- Compound gear, second shaft of a servo train. 300,000 a year.
- Turns freely on a fixed 2 mm axle, both ways, up to 3,200 rpm, greased.
- Datum: the bush face below it. Another gear turns above, from 2.7 mm.
- Driven by a 10-tooth brass pinion, module 0.25, 20°, shift +0.45, axis 8.9 mm away, heights −1.0 to 1.0. Reduction 6.2:1, input 13.4 mN·m.
- Drives a 51-tooth brass wheel, module 0.3, 20°, shift −0.77, axis 9.2 mm away, heights 1.0 to 2.5. Reduction about 4.6:1. Torque passed on: 0.08 N·m.

The ratios call for a 62-tooth wheel and an 11-tooth pinion. Ten teeth on the pinion would leave 0.25 mm of steel between bore and root; eleven leave 0.4 mm.

The driven wheel turns just above this gear's own wheel, with 0.25 mm between them. A hob can't run out in that gap, and a pressed joint has no length to grip. So wheel and pinion are moulded as one piece in steel powder, which pays at this volume, then reamed and hardened.

The wheel is 0.7 mm thick: its teeth see only 13.4 / 1.25 = 11 N. The pinion's teeth take 80 / 1.65 = 48 N. The gear is 2.6 mm long in all, which leaves 0.1 mm of end float. The bore is 2.03 mm, so that it stays free on the axle after hardening, with a countersink at the lower end.

The part in CadQuery (millimetres):

```python
"""First gear. Wheel and pinion in one."""

import math
import cadquery as cq

WHEEL_1 = (0.25, 62, -0.85, 20, 0.05)
PINION_1 = (0.3, 11, 0.45, 20, 0.015)
EDGE_BREAK = 0.15
CENTRE_AXLE_D = 2
RUNNING = 0.03
CENTRE_BORE = CENTRE_AXLE_D + RUNNING
WHEEL_1_T, PINION_1_L = 0.7, 2.6


def tip_d(gear):
    module, teeth, shift = gear[:3]
    return module * (teeth + 2 + 2 * shift)


def root_d(gear):
    module, teeth, shift = gear[:3]
    return module * (teeth - 2.5 + 2 * shift)


def polar(radius, angle):
    return (radius * math.cos(angle), radius * math.sin(angle))


def flank(gear, inner_d, outer_d):
    """(radius, half the tooth's angle) up the involute, between two diameters."""
    module, teeth, shift, pressure_angle, thinned = gear
    alpha = math.radians(pressure_angle)
    base = module * teeth * math.cos(alpha) / 2
    at_base = (math.pi / 2 + 2 * shift * math.tan(alpha) - thinned / module) / teeth + math.tan(alpha) - alpha
    start = max(base, inner_d / 2)
    radii = [start + (outer_d / 2 - start) * k / 2 for k in range(3)]
    return [(r, at_base - math.tan(math.acos(base / r)) + math.acos(base / r)) for r in radii]


def toothed(gear):
    """The outline of a spur gear, with a tooth on +x."""
    inner_d, outer_d = root_d(gear), tip_d(gear)
    side, step = flank(gear, inner_d, outer_d), 2 * math.pi / gear[1]
    foot = side[0][1]
    outline = cq.Workplane("XY").moveTo(*polar(inner_d / 2, -foot))
    for k in range(gear[1]):
        mid = k * step
        rising = [polar(r, mid - a) for r, a in side]
        falling = [polar(r, mid + a) for r, a in reversed(side)]
        outline = (
            outline.lineTo(*rising[0])
            .threePointArc(rising[1], rising[2])
            .threePointArc(polar(outer_d / 2, mid), falling[0])
            .threePointArc(falling[1], falling[2])
            .lineTo(*polar(inner_d / 2, mid + foot))
            .threePointArc(polar(inner_d / 2, mid + step / 2), polar(inner_d / 2, mid + step - foot))
        )
    return outline.close()


result = (
    toothed(WHEEL_1)
    .extrude(WHEEL_1_T)
    .union(toothed(PINION_1).extrude(PINION_1_L))
    .faces("<Z")
    .workplane(origin=(0, 0, 0))
    .cskHole(CENTRE_BORE, CENTRE_BORE + 2 * EDGE_BREAK, 90)
)
```
